Behind the nose cap of a small submarine a flooded fairing carries the hull's shape forward from the front bulkhead. This is its port half; a mirrored half meets it on the middle plane. Distances are forward from the bulkhead's face, angles from the top.

- The bulkhead is 280 mm across, with a pilot 164 mm across and 3 mm long.
- Its M6 threads for this half lie at 30°, 90° and 150° on a 200 mm circle, centred 8 mm below the axis. Hexagon struts, 10 mm across flats, stand at 60° and 120° on that circle.
- The nose cap begins at 113 mm, 272 mm across outside. Its rear bore is 258.6 mm, and its M4 countersunk screws come in at 123 mm, at 40° and 140°.
- An aerial with an M8 stem stands on the top seam at 15 mm, its seat 141 mm above the axis.
- Foam blocks 244 mm across, cut off flat 50 mm below the axis, lie inside from 64 to 139 mm, and go in from the front. At 40° they have a notch, 16 mm wide and down to 118 mm from the axis, which passes the boss for the nose cap's screw.
- Must fill, drain and let its air out by itself.
- Sea water, knocks on deck; 12 a year.

The space behind this skin floods, so it carries shape and knocks but no pressure. At 12 a year a mould does not pay; the half is sintered in PA12 and painted, with every boss printed in.

The skin is about 4 mm thick, but only 2 to 2.7 mm in the sunk panel of the hatch, and swells from 272 to 280 mm. At the front a spigot 258 mm across enters the nose cap, with 0.3 mm all round. Two square bosses inside it take M4 heat-set inserts. At the back a 5 mm flange centres on the bulkhead's pilot, again with 0.3 mm. It has 6.6 mm holes for the M6 screws, and 14 mm holes that clear the struts' 11.5 mm corners.

Three 11 mm holes in the flank let water in. Half of an 11 mm drain lies in the bottom seam and half of a 4 mm air hole in the top one, just ahead of the aerial's seat. A raised hatch frame and a seam line mark the outside.

CAD program (build123d, mm):

```python
"""Port bow half.

x runs aft along the hull's axis, and the bulkhead's face is at x = 348; z is up and port is -y. Angles count from the top toward port.
"""

import functools
import math
from build123d import *

CLEAR = {3: 3.4, 4: 4.5, 5: 5.5, 6: 6.6, 8: 8.5}
SIDES = (1, -1)  # port, starboard


def polar(r, angle):
    """y and z of a point on a circle round the axis."""
    return -r * math.sin(math.radians(angle)), r * math.cos(math.radians(angle))


def radial(x, angle, r):
    """A place on a round skin; its z points outward."""
    return Pos(x, 0, 0) * Rot(angle, 0, 0) * Pos(0, 0, r)


def aft(x, y=0, z=0):
    """A place whose z points aft."""
    return Pos(x, y, z) * Location(Plane.YZ)


def under(x, y, z):
    """A place whose z points down."""
    return Pos(x, y, z) * Rot(180, 0, 0)


def lift(place, height):
    return place * Pos(0, 0, height)


def both(*angles):
    return [side * angle for angle in angles for side in SIDES]


def outline(points, plane=Plane.XY, radius=0):
    """A sketch of straight lines; a third number in a point rounds that corner."""
    with BuildSketch(plane) as sketch:
        add(Face(Wire.make_polygon([p[:2] for p in points])))
        for p in points:
            if r := p[2] if len(p) > 2 else radius:
                fillet(sketch.vertices().sort_by_distance((*p[:2], 0))[0], r)
    return sketch.sketch


def sector(x0, x1, r0, r1, start=0, end=360):
    """Part of a ring round the x axis."""
    with BuildPart() as ring:
        revolve(outline([(x0, r0), (x1, r0), (x1, r1), (x0, r1)], Plane.XZ.rotated((start, 0, 0))), Axis.X, end - start)
    return ring.part


def rod(place, d, low, high):
    """A cylinder on a place's z axis."""
    return Solid.make_cylinder(d / 2, high - low).moved(lift(place, low))


def block(place, length, width, low, high):
    """A box on a place's z axis."""
    return Solid.make_box(length, width, high - low).moved(place * Pos(-length / 2, -width / 2, low))


def cut(*tools):
    add(list(tools), mode=Mode.SUBTRACT)


TAIL_DROP = 8  # the centre of the screws' and struts' circle lies this far under the hull's axis
NOSE_END = 235
BOW_END = 348
GAP = 0.3
HULL_R = 140
PILOT_R = 82
FRAME_R, STRUT_ANGLES, FAIRING_ANGLES = 100, range(0, 360, 60), range(30, 360, 60)  # 12 x M6 on a 200 circle


def frame_point(angle):
    """y and z, from the hull's axis, on the circle that carries struts and fairings."""
    y, z = polar(FRAME_R, angle)
    return y, z - TAIL_DROP


NOSE_SPIGOT_R = 129
NOSE_SPIGOT_X = 218
NOSE_SCREW_X = 225
NOSE_ANGLES = both(40, 140)
SHELL_WALL = 4
FAIRING_FLANGE = 5
INSERT_D = 5
INSERT_LENGTH = 6
MAST_X = 333
MAST_Z = 141
MAST_SEAT = 8
BOW_AIR_X, BOW_AIR_D = MAST_X - 14, 4  # on the top seam, just ahead of the mast's seat
NOSE_BOSS, NOSE_BOSS_R = 14, 119  # the inserts' bosses, which the foam passes with 1 mm all round
HATCH_X, HATCH_ANGLES = (280, 334), (45, 64)


def fairing_flange(x0, x1):
    """The flange by which the fairing sits on the bulkhead's pilot."""
    with BuildPart() as flange:
        add(sector(x0, x1, PILOT_R + GAP, HULL_R - 2))
        cut(*(rod(aft(x0, *frame_point(a)), 14, 0, x1 - x0) for a in STRUT_ANGLES))
        cut(*(rod(aft(x0, *frame_point(a)), CLEAR[6], 0, x1 - x0) for a in FAIRING_ANGLES))
    return flange.part


def insert_hole(place):
    """The room for a heat-set insert, and for the screw's tip under it."""
    return rod(place, INSERT_D, -INSERT_LENGTH - 2.5, 1)


@functools.cache
def make_port_bow_half():
    inner = NOSE_SPIGOT_R - SHELL_WALL
    with BuildPart() as bow:
        with BuildSketch():
            with BuildLine():
                ThreePointArc((NOSE_END + 1.2, 136.2), (290, 139), (BOW_END - 1, HULL_R))
                Polyline((BOW_END - 1, HULL_R), (BOW_END, HULL_R - 1), (BOW_END, 136), (290, 135), (250, 133), (NOSE_END + 2, inner),
                         (NOSE_SPIGOT_X, inner), (NOSE_SPIGOT_X, NOSE_SPIGOT_R - 1), (NOSE_SPIGOT_X + 1, NOSE_SPIGOT_R),
                         (NOSE_END, NOSE_SPIGOT_R), (NOSE_END, 135), (NOSE_END + 1.2, 136.2))
            make_face()
        revolve(axis=Axis.X)
        add(fairing_flange(BOW_END - FAIRING_FLANGE, BOW_END))
        for a in NOSE_ANGLES:
            seat = radial(NOSE_SCREW_X, a, NOSE_SPIGOT_R - 0.1)
            add(block(radial(NOSE_SCREW_X, a, 0), NOSE_BOSS, NOSE_BOSS, NOSE_BOSS_R, NOSE_SPIGOT_R - 1))
            cut(insert_hole(seat))
        add(rod(Pos(MAST_X, 0, MAST_Z), 18, -MAST_SEAT, 0))
        cut(rod(Pos(MAST_X, 0, MAST_Z), CLEAR[8], -MAST_SEAT, 0))
        for side in SIDES:
            low, high = sorted(side * a for a in HATCH_ANGLES)
            add(sector(*HATCH_X, 135.5, 141.5, low, high))
            cut(sector(HATCH_X[0] + 6, HATCH_X[1] - 6, 137.5, 145, low + 2.5, high - 2.5))
            add(rod(radial(sum(HATCH_X) / 2, (low + high) / 2, 137), 14, 0, 4))
            add(rod(radial(305, side * 103, 137), 10, 0, 4.5))
            add(sector(NOSE_END + 6, BOW_END - 4, 135.5, 140.3, side * 34 - 0.6, side * 34 + 0.6))
            cut(*(rod(radial(x, side * a, 130), 11, 0, 15) for x, a in ((272, 76), (326, 76), (262, 125))))  # flood holes
        cut(rod(under(320, 0, -130), 11, 0, 15))  # drain
        cut(rod(radial(BOW_AIR_X, 0, 130), BOW_AIR_D, 0, 15))  # air hole
        split(bisect_by=Plane.XZ)
    return bow.part


result = make_port_bow_half()
```
